The nose of a 2.3 kg floor robot rests on this roller with up to 8 N while it travels at 0.27 m/s over hard floors, carpet and grit, and swivels in turns. It runs on a fixed steel pin 3 mm in diameter whose axis must lie 13 mm above the floor, inside a cup that leaves 22.4 mm along the pin and 14 mm above it. The cup's cheeks are slotted round the pin, 4.4 mm wide and open below. 100,000 are needed each year, for 600 hours of use without oil.

The axis height sets the radius at 13 mm, so the roller turns at about 200 rpm. PA6 runs dry on steel and stands up to grit, and moulding gives the whole shape at once.

The tread is a barrel: 26 mm across at its crown and 20.8 mm at the ends, 21 mm wide. It touches a hard floor near the middle, so it scrubs little when the cup swivels, while carpet is carried by the full width.

Solid nylon this thick would sink and cool slowly. Deep ring-shaped recesses from both ends leave a rim, a hub and a 2.2 mm web. The rim is 1.4 mm thick at its ends but still 4.1 mm at the crown, so it sets the cooling time and may sink a little there. The mould parts at the crown, and the bore narrows from 3.36 mm at the ends to 3.14 mm in the middle, so two drafted core pins can form it. Small bosses, 6 mm across to span the cup's slots, stand 0.4 mm out at each end. They keep the rim off the cup and leave 0.6 mm of play along the pin.

The model, in OpenSCAD:

```openscad
// Caster roller. The pin's axis is z here, and z = 0 lies at the crown, midway along the roller.

$fn = 96;

DRAFT = 0.7;
CASTER_R = 13;
CASTER_WIDTH = 21;
CASTER_PIN = [3, 35];
SIDES = [1, -1];  // the roller's two ends, along z

eps = 0.01;

half = CASTER_WIDTH / 2;
bore = CASTER_PIN[0] / 2 + 0.18;

crown_drop = 2.6;  // how much smaller the radius is at the ends
crown_r = (half * half + crown_drop * crown_drop) / (2 * crown_drop);
crown_angle = asin(half / crown_r);
crown_steps = 32;
crown = [for (k = [0 : crown_steps])
    let (a = crown_angle * (2 * k / crown_steps - 1))
    [CASTER_R - crown_r + crown_r * cos(a), crown_r * sin(a)]];

// Half section of the ring-shaped pocket in one end, drawn in by the draft toward its floor.
module pocket(way, d_out, d_in, floor_z) {
    inset = (half - floor_z) * tan(DRAFT);
    polygon([
        [d_in / 2, way * (half + eps)],
        [d_in / 2, way * half],
        [d_in / 2 + inset, way * floor_z],
        [d_out / 2 - inset, way * floor_z],
        [d_out / 2, way * half],
        [d_out / 2, way * (half + eps)]
    ]);
}

// Half section of the raised ring round the bore.
module pad(way, d, height) {
    polygon([
        [bore, way * (half - eps)],
        [d / 2, way * (half - eps)],
        [d / 2, way * (half + height)],
        [bore, way * (half + height)]
    ]);
}

module roller() {
    rotate_extrude() {
        difference() {
            polygon(concat(crown, [[bore, half], [bore - 0.11, 0], [bore, -half]]));
            for (way = SIDES)
                pocket(way, 18, 6.6, 1.1);
        }
        for (way = SIDES)
            pad(way, 6, 0.4);
    }
}

roller();
```
